Steel chips lying on a 20 mm profiled rail have to be pushed aside before they meet a rubber wiper. The guard for this, 200,000 a year, is the outermost layer at each end of a bearing block and must shield the wiper's lip, which stands 2.4 mm off a steel backing plate round the rail. It is clamped to that plate, 42.5 mm wide and up to 29.3 mm above the rail's foot, by M2 screws with 4 mm heads at (±19, 13.9) and an M6 plug with an 8 mm head at (0, 24.5); at the block's other end a grease nipple takes the plug's place, with a 7.8 mm collar, 1.5 mm high, under a hexagon 8 mm across flats. The clamping must not squeeze the 1.3 mm rubber facing between, and two 1.9 mm pegs at (±14.8, 18.1) carry the guard while it is centred. Coolant mist is constant.

Chips and coolant call for a hard-wearing sheet that does not rust: stainless 304, 0.5 mm thick, blanked, embossed in one stroke, then trimmed and pierced.

The form has three levels, 1.3 mm apart. Sunk seats round the screws and the plug or nipple lie directly on the backing plate, so tightening does not load the rubber. The main face clears the plate by the facing's 1.3 mm. A rim round the rail rises another 1.3 mm, so its back stands 2.6 mm off the plate and covers the 2.4 mm lip. The two steps also stiffen the thin sheet.

The walls slope 25° from upright and the bends have at least 0.3 mm inside radius, so the sheet can be pressed without a deep draw.

The opening clears the rail by 0.3 mm, and by 0.7 mm over the ball tracks. Holes of 2.4, 2.2 and 6.4 mm give the play needed to set that gap evenly.

The model, in build123d:

```python
"""Scraper. The backs of its seats lie on z = 0, and z points away from the block.

Heights above the rail's foot, named _Z, run along y.
"""

import math
from build123d import *

RAIL_X, RAIL_TOP_Z, RAIL_CHAMFER = 10, 17.5, 2.8
WAIST_X, WAIST_LOW_Z = 6.7, 7.3
HEAD_Z = 13.9  # middle of the rail's head, midway between the ball rows
RAIL_GAP = 0.3
BALL_D = 3.5
ROW_X, ROW_RISE = 9.5, 3.2
END_X, END_TOP_Z, END_CORNER = 21.25, 29.3, 1
SCREW_X, SCREW_HOLE = 19, 2.4
PIN_X = 14.8
PIN_Z = 18.1
PIN_HOLE = 2.2
PORT_Z = 24.5
PORT_HOLE = 6.4
SCRAPER_T, SCRAPER_LOW_Z = 0.5, 5
EMBOSS, EMBOSS_SLOPE, EMBOSS_R = 1.3, 25, 0.3
RIM_W, RIM_WAIST_R = 2.25, 0.6  # the raised rim; its width is from the rail to its foot
SCREW_SEAT_R, PORT_SEAT_R = 2.5, 4.4


def pair(x, z):
    return [(-x, z), (x, z)]


def rows(x, rise=ROW_RISE):
    return pair(x, HEAD_Z + rise) + pair(x, HEAD_Z - rise)


def symmetric(half):
    """A closed outline from its right half, given from the bottom upward."""
    return half + [(-x, z) for x, z in reversed(half)]


END_SCREWS = pair(SCREW_X, HEAD_Z)
PINS = pair(PIN_X, PIN_Z)
END_HOLES = [(SCREW_HOLE, END_SCREWS), (PIN_HOLE, PINS), (PORT_HOLE, [(0, PORT_Z)])]


def rail_section(gap, grooved=False):
    """The rail's section, grown by gap."""
    neck = RAIL_X - WAIST_X
    land = RAIL_TOP_Z - RAIL_CHAMFER - HEAD_Z
    half = [(RAIL_X, -10), (RAIL_X, WAIST_LOW_Z - neck), (WAIST_X, WAIST_LOW_Z), (WAIST_X, HEAD_Z - land - neck),
            (RAIL_X, HEAD_Z - land), (RAIL_X, HEAD_Z + land), (RAIL_X - RAIL_CHAMFER, RAIL_TOP_Z)]
    with BuildSketch() as section:
        Polygon(*symmetric(half), align=None)
        offset(amount=gap, kind=Kind.INTERSECTION)
        if grooved:
            with Locations(rows(ROW_X)):
                Circle(BALL_D / 2 - gap, mode=Mode.SUBTRACT)
    return section.sketch


def end_outline(low_z):
    """The scraper's outer edge, from low_z upward."""
    with BuildSketch() as outline:
        with Locations((0, (END_TOP_Z + low_z) / 2)):
            RectangleRounded(2 * END_X, END_TOP_Z - low_z, END_CORNER)
    return outline.sketch


def pierced_outline(low_z, gap):
    with BuildSketch() as outline:
        add(end_outline(low_z))
        add(rail_section(gap), mode=Mode.SUBTRACT)
        for d, places in END_HOLES:
            with Locations(places):
                Circle(d / 2, mode=Mode.SUBTRACT)
    return outline.sketch


def seats(grow):
    """The floors of the scraper's three sunk seats, each open to the nearest edge."""
    run = 20
    with BuildSketch() as floors:
        with Locations(pair(SCREW_X + run / 2, HEAD_Z)):
            SlotCenterToCenter(run, 2 * (SCREW_SEAT_R + grow))
        with Locations((0, PORT_Z + run / 2)):
            SlotCenterToCenter(run, 2 * (PORT_SEAT_R + grow), rotation=90)
    return floors.sketch


def scraper_form(depth):
    """All that lies behind the scraper's face (depth 0) or behind its back (depth SCRAPER_T)."""
    slope = math.radians(EMBOSS_SLOPE)
    run, shift = EMBOSS * math.tan(slope), depth * math.tan((math.pi / 2 - slope) / 2)
    floor = Plane.XY.offset(SCRAPER_T - depth)
    crest_r, root_r = EMBOSS_R + SCRAPER_T - depth, EMBOSS_R + depth
    with BuildPart() as rim:
        with BuildSketch(floor):
            add(rail_section(0))
            offset(amount=RIM_W + run + RIM_WAIST_R)
            offset(amount=-RIM_WAIST_R - shift)
        extrude(amount=2 * EMBOSS)
        draft(rim.faces().group_by(Axis.Z)[1], floor, EMBOSS_SLOPE)
        fillet(rim.edges().group_by(Axis.Z)[-1], crest_r)
    with BuildPart() as field:
        with BuildSketch(floor.offset(EMBOSS)):
            Rectangle(120, 120)
        extrude(amount=-8)
        with BuildSketch(floor):
            add(seats(shift))
        extrude(amount=EMBOSS, mode=Mode.SUBTRACT)
        draft(field.faces().group_by(Axis.Z)[-2], floor, EMBOSS_SLOPE)
        fillet(field.faces().group_by(Axis.Z)[-3].edges(), root_r + 0.1)
        fillet(field.faces().sort_by(Axis.Z)[-1].inner_wires().edges(), crest_r)
    with BuildPart() as form:
        add([field.part, rim.part])
        fillet(new_edges(field.part, rim.part, combined=form.part), root_r)
    return form.part


with BuildPart() as scraper:
    extrude(pierced_outline(SCRAPER_LOW_Z, RAIL_GAP), amount=3 * EMBOSS)
    add(scraper_form(0), mode=Mode.INTERSECT)
    add(scraper_form(SCRAPER_T), mode=Mode.SUBTRACT)

result = scraper.part
```
